Five pillars hold the top deck of a small racing quadcopter above its floor. Design one that serves in all five places.

From the face it stands on, the deck's underside must be 20 mm up. M3 screws enter from both ends: from below they reach 4 to 4.5 mm into the pillar, from above 5.5 mm. It stands on the flange of a nut, 5.5 mm across. Motor leads and a circuit board pass close by, so stay within 6 mm diameter.

In a crash the deck, with a 220 g battery strapped on, pulls and pushes on the pillars at 10 g. They are outdoors, in dust and damp. 2,000 a year.

Turned in aluminium 6061-T6 and 5 mm across, the pillar stays inside the nut's flange and needs no tooling of its own, which suits 2,000 a year. The length is 20 mm, set by the deck.

Both ends are alike, so it can't be fitted upside down. Each is tapped M3 to 6.5 mm, one millimetre more than the longest screw reaches. The drill goes to 8.5 mm so that the tap has room for its lead. The two drilled points stop 1.5 mm short of each other, and the middle stays solid.

A smooth round pillar would give fingers no grip to screw it onto the lower screw or to hold it while the upper one is turned. So the middle 7 mm, between the two threads, has a fine straight knurl of 0.5 mm pitch, 5 mm across its crests. Its 31 grooves are 0.2 mm deep, and leave 1.05 mm of wall round the drilled holes. Rolling raises the crests, so this stretch is first turned down to about 4.8 mm.

Round the thread 1 mm of wall is left, or π/4 x (5² - 3²) = 12.6 mm². Even if one pillar took the battery's whole 22 N, the stress would be under 2 MPa. The ends have 0.2 mm chamfers. Anodising protects it from damp.

The part in CadQuery (millimetres):

```python
"""Standoff."""

import cadquery as cq

STANDOFF_D, STANDOFF_L, STANDOFF_TAP, TAP_DRILL_DEPTH = 5, 20, 6.5, 8.5
KNURL_GROOVES, KNURL_DEEP = 31, 0.2  # straight knurl, 0.5 pitch; its crests keep the full diameter


def turned(points):
    """A round piece, revolved from its half section (radius, z)."""
    return cq.Workplane("XZ").polyline(points).close().revolve(360, (0, 0, 0), (0, 1, 0))


length = STANDOFF_L

core, point = 1.25, 0.75
part = cq.Workplane("XY").circle(STANDOFF_D / 2).extrude(length)
part = part.faces("<Z or >Z").edges().chamfer(0.2)
bore = [(0, 0), (1.5, 0), (1.5, STANDOFF_TAP), (core, STANDOFF_TAP), (core, TAP_DRILL_DEPTH), (0, TAP_DRILL_DEPTH + point)]
part = part.cut(turned(bore))
part = part.cut(turned([(r, length - z) for r, z in bore]))

knurl = (  # the knurl, between the two threads
    cq.Workplane("XY", origin=(0, 0, STANDOFF_TAP))
    .polarArray(STANDOFF_D / 2, 0, 360, KNURL_GROOVES)
    .polygon(4, 2 * KNURL_DEEP)  # a square with one corner toward the axis cuts a 90 degree groove
    .extrude(length - 2 * STANDOFF_TAP)
)

result = part.cut(knurl)
```
